- Job: closes the wiring space at the rear of a flameproof motor and takes its two cable glands. Datum: the joint face. Angles run anticlockwise as seen from the rear, with 270° down.
- Joint: a spigot of 85.93, 20 long, enters the cover. It has an O-ring groove 3 to 5.7 from the datum. The joint must stay 12.5 long.
- Four M4 x 20 screws on a 112 circle, at 0°, 90° and so on, pass an 8 mm rim of 122 and need 8 mm of thread beyond it.
- A 3 mm dowel on that circle, at 112.5°, stands out 5. It must stop a cover that is turned wrongly.
- Inside: a board 77 across at 50 to 52; beyond 65, wiring within 71 across, up to 89.
- Glands: M20 x 1.5, centred at 78, at 240° and 300°, with 28 across their corners. They need 8 mm and five turns of thread.
- An outside M4 earth screw, and a way to push the cover off its seal.
- 10 bar inside; paint and solvent outside. Room: 132 long, 140 across.
- 600 a year.

Pressure and gland threads decide the walls. I turn the cover from solid 6061-T6 bar, which has no pores, then mill the ports and paint the outside, with the joint faces, all threads and the earth screw's seat masked.

It is a 96 cup on a 122 flange. The front bore of 86 clears the board and leaves a 5 mm wall: 43 × 1 / 5 = 8.6 MPa at 10 bar. Behind the board the bore narrows to 72, which still clears the wiring. From a flat 30 mm spot face to that bore each gland gets 9.5 mm of thread, 6.3 turns.

The closed end is 6 thick. As a clamped disc it sees 0.75 × (36/6)² = 27 MPa.

The flange is 8 thick but scalloped to 4 under the screw heads, so an M4 x 20 keeps its 8 mm of thread. A ramp at the mouth leads the O-ring in.

The dowel's hole is 3.2 wide and 6 deep. Two M4 threads jack the cover off, and a third hole takes the earth screw.

The jacking threads lie at 30° and 210° on the dowel's own circle, so that the dowel stops a cover turned by 90° either way: it meets solid metal 7.3 from their centres. At 22.5° and 202.5°, which are 90° from the dowel, they would come over it, and their 3.2 core would let its 3 mm in.

The model, in CadQuery:

```python
"""Cover."""

import math
import cadquery as cq

LENGTH = 325
EDGE = 0.5  # broken edges
RAMP_H, RAMP_L = 1, 2.7  # 20 degrees, at the bore's mouth, to lead the O-ring in
CLEARANCE = {3: 3.4, 4: 4.5, 5: 5.5}
DRILL_POINT = 140
BARREL_D, BARREL_Z = 122, 220
REAR_SCREW_CIRCLE = 112  # set by the housing that the screws enter: IEC 60079-1 asks for 3 of metal round its blind holes
COVER_SCREW_GRIP = 4
JACK_THREAD = 4
COVER_JACK_ANGLE = 30  # not 90 degrees from the dowel, which would enter the thread of a wrongly turned cover
DOWEL_ANGLE = 112.5
DOWEL_HOLE = 3.2
DOWEL_ROOM = 6
RIM_T = 8
COVER_Z = BARREL_Z + RIM_T
COVER_D, COVER_FLANGE_T, COVER_EDGE = 96, 8, 1.5
COVER_BORE, COVER_STEP_Z, COVER_END_T = 86, 286, 6
COVER_PORT_BORE = 72  # leaves 9.5 of thread for each gland; IEC 60079-1 asks for 8 and five full turns
SCALLOP_D, SCALLOP_R = 25, 64  # room for the screw heads
OUTER_EARTH_R, OUTER_EARTH_ANGLE = 54, 157.5
GLAND_Z, GLAND_SPLAY, PORT_FACE_R, PORT_FACE_D = 306, 30, 45.5, 30
GLAND_ANGLES = (270 - GLAND_SPLAY, 270 + GLAND_SPLAY)
GLAND_THREAD = 20


def polar(r, angle):
    return r * math.cos(math.radians(angle)), r * math.sin(math.radians(angle))


def spaced(circle, count, first=0):
    """Points evenly spaced on a pitch circle."""
    return [polar(circle / 2, first + 360 * k / count) for k in range(count)]


def point_of(d, angle=DRILL_POINT):
    """The height of a drill's point."""
    return d / 2 / math.tan(math.radians(angle / 2))


def radial(r, angle, z):
    """A plane that touches a cylinder, with its own z pointing outward."""
    return cq.Plane(origin=(*polar(r, angle), z), xDir=(0, 0, 1), normal=(*polar(1, angle), 0))


COVER_SCREWS = spaced(REAR_SCREW_CIRCLE, 4)
COVER_JACKS = spaced(REAR_SCREW_CIRCLE, 2, COVER_JACK_ANGLE)
DOWEL = polar(REAR_SCREW_CIRCLE / 2, DOWEL_ANGLE)
OUTER_EARTH = polar(OUTER_EARTH_R, OUTER_EARTH_ANGLE)
COVER_L = LENGTH - COVER_Z
COVER_OUTSIDE = [
    (BARREL_D / 2 - EDGE, 0),
    (BARREL_D / 2, EDGE),
    (BARREL_D / 2, COVER_FLANGE_T - COVER_EDGE),
    (BARREL_D / 2 - COVER_EDGE, COVER_FLANGE_T),
    (COVER_D / 2, COVER_FLANGE_T),
    (COVER_D / 2, COVER_L - COVER_EDGE),
    (COVER_D / 2 - COVER_EDGE, COVER_L),
]
COVER_INSIDE = [
    (COVER_BORE / 2 + RAMP_H, 0),
    (COVER_BORE / 2, RAMP_L),
    (COVER_BORE / 2, COVER_STEP_Z - COVER_Z),
    (COVER_PORT_BORE / 2, COVER_STEP_Z - COVER_Z + (COVER_BORE - COVER_PORT_BORE) / 2),
    (COVER_PORT_BORE / 2, COVER_L - COVER_END_T),
    (0, COVER_L - COVER_END_T),
]

cover = (
    cq.Workplane("XZ")
    .polyline([*COVER_OUTSIDE, (0, COVER_L), *reversed(COVER_INSIDE)])
    .close()
    .revolve(360, (0, 0, 0), (0, 1, 0))
)

flange_top = cq.Workplane("XY", origin=(0, 0, COVER_FLANGE_T))
cover = cover.copyWorkplane(flange_top).pushPoints(COVER_SCREWS).hole(CLEARANCE[4])

scallops = (
    cq.Workplane("XY", origin=(0, 0, COVER_SCREW_GRIP))
    .polarArray(SCALLOP_R, 0, 360, len(COVER_SCREWS))
    .circle(SCALLOP_D / 2)
    .extrude(COVER_FLANGE_T)
)
cover = cover.cut(scallops)

dowel_hole = (
    cq.Workplane("XZ")
    .polyline([
        (0, 0),
        (DOWEL_HOLE / 2, 0),
        (DOWEL_HOLE / 2, DOWEL_ROOM),
        (0, DOWEL_ROOM + point_of(DOWEL_HOLE)),
    ])
    .close()
    .revolve(360, (0, 0, 0), (0, 1, 0))
    .translate((*DOWEL, 0))
)
cover = cover.cut(dowel_hole)

cover = cover.copyWorkplane(flange_top).pushPoints([OUTER_EARTH]).hole(4)
cover = cover.copyWorkplane(flange_top).pushPoints(COVER_JACKS).hole(JACK_THREAD)

for angle in GLAND_ANGLES:
    cover = (
        cover.copyWorkplane(cq.Workplane(radial(COVER_D / 2, angle, GLAND_Z - COVER_Z)))
        .pushPoints([(0, 0)])
        .cboreHole(GLAND_THREAD, PORT_FACE_D, COVER_D / 2 - PORT_FACE_R, depth=COVER_D / 4)
    )

result = cover
```
